A robot's tool bolts to the front of this shaft, which turns at 500°/s with up to 35 Nm of torque and 120 Nm of bending. Its 50 mm face offers a 25 mm centring bore, six M6 threads on a 40 mm circle and a 6 mm dowel hole on that circle, midway between two of them. Measured back from the face, the housing begins at 12 mm with a 32 × 47 × 6 seal, two 25 mm bore taper roller bearings have the outer ends of their inner rings at 19 and 54 mm, an M25×1.5 locknut 7 mm thick follows, and a bevel wheel with a 12 mm hexagonal bore, held by an M8 countersunk screw, stands from 62.5 to 77 mm, against a 15 × 21 × 0.5 shim that lies on the shaft's shoulder and sets the backlash. Oil fills the housing; 1,200 shafts are needed a year.

Flange, seal face, bearing seats and drive all have to run true to one axis, so they are one piece: 42CrMo4, turned from quenched and tempered bar and ground on its journals.

The flange is 11 mm thick and leaves 1 mm to the housing. Its M6 threads go right through, for full use of that depth. Behind it, a 32 mm step serves as the seal's running face and as the front bearing's shoulder.

The 25 mm journal ends 1 mm before the rear ring's outer end. The locknut therefore presses on the ring and can set the preload. At the front bearing the shaft is solid: 120 Nm over 1,534 mm³ makes 78 MPa.

The tail is milled to a hexagon 12 mm across and 10 mm long. It carries the torque without a keyseat, which would leave little steel round the M8 thread in its middle. A small notch in the flange's rim marks zero.

The part in CadQuery (millimetres):

```python
"""Flange shaft: z runs from the hexagon's free end, at 0, to the tool's face, at 72."""

import math
import cadquery as cq

LEAD_IN = 0.6
JOURNAL = 0.007  # oversize of a k5 bearing journal
DRILL_POINT = 140
CHAMFER = 0.4


def tan(degrees):
    return math.tan(math.radians(degrees))


def spun(profile, spot=(0, 0)):
    """A body of revolution from (radius, level) corners."""
    return (
        cq.Workplane("XZ", origin=(spot[0], spot[1], 0))
        .polyline(profile)
        .close()
        .revolve(360, (0, 0), (0, 1))
    )


DRIVE_HEX = 12
TOOL_DOWEL = (0, 20)

journal = (25 + JOURNAL) / 2
thread_lead_in = 0.6 * 1.5

# a free edge has a lead-in, but not where it bounds a neck
shaft = spun([
    (0, 0),
    (7.25 - CHAMFER, 0), (7.25, CHAMFER), (7.25, 10),
    (12.5 - thread_lead_in, 10), (12.5, 10 + thread_lead_in), (12.5, 16),
    (11.35, 16), (11.35, 19),
    (journal, 19), (journal, 53),
    (16 - CHAMFER, 53), (16, 53 + CHAMFER), (16, 61),
    (25 - CHAMFER, 61), (25, 61 + CHAMFER), (25, 72 - CHAMFER), (25 - CHAMFER, 72),
    (0, 72),
])

centring_bore = spun([(0, 72), (12.5 + LEAD_IN, 72), (12.5, 72 - LEAD_IN), (12.5, 66), (0, 66)])

tool_threads = cq.Workplane("XY", origin=(0, 0, 61)).polarArray(20, 0, 360, 6).circle(3).extrude(11)

dowel_hole = spun(
    [(0, 72), (3, 72), (3, 65), (2.9, 65), (2.9, 64), (0, 64 - 2.9 / tan(DRILL_POINT / 2))],
    TOOL_DOWEL,
)

# A hexagon on a shaft's end.
flats = (
    cq.Workplane("XY")
    .circle(9)
    .polygon(6, DRIVE_HEX / math.cos(math.radians(30)))
    .extrude(10)
)

wheel_thread = spun(
    [(0, 0), (4, 0), (4, 13.5), (3.4, 13.5), (3.4, 17.25), (0, 17.25 + 3.4 / tan(DRILL_POINT / 2))]
)

# One of the two notches that stand in line when a joint is at zero.
zero_mark = cq.Workplane("XZ", origin=(0, -24, 0)).center(0, 65).slot2D(11, 3, 90).extrude(1.5)

result = (
    shaft
    .cut(centring_bore)
    .cut(flats)
    .cut(zero_mark)
    .cut(tool_threads)
    .cut(dowel_hole)
    .cut(wheel_thread)
)
```
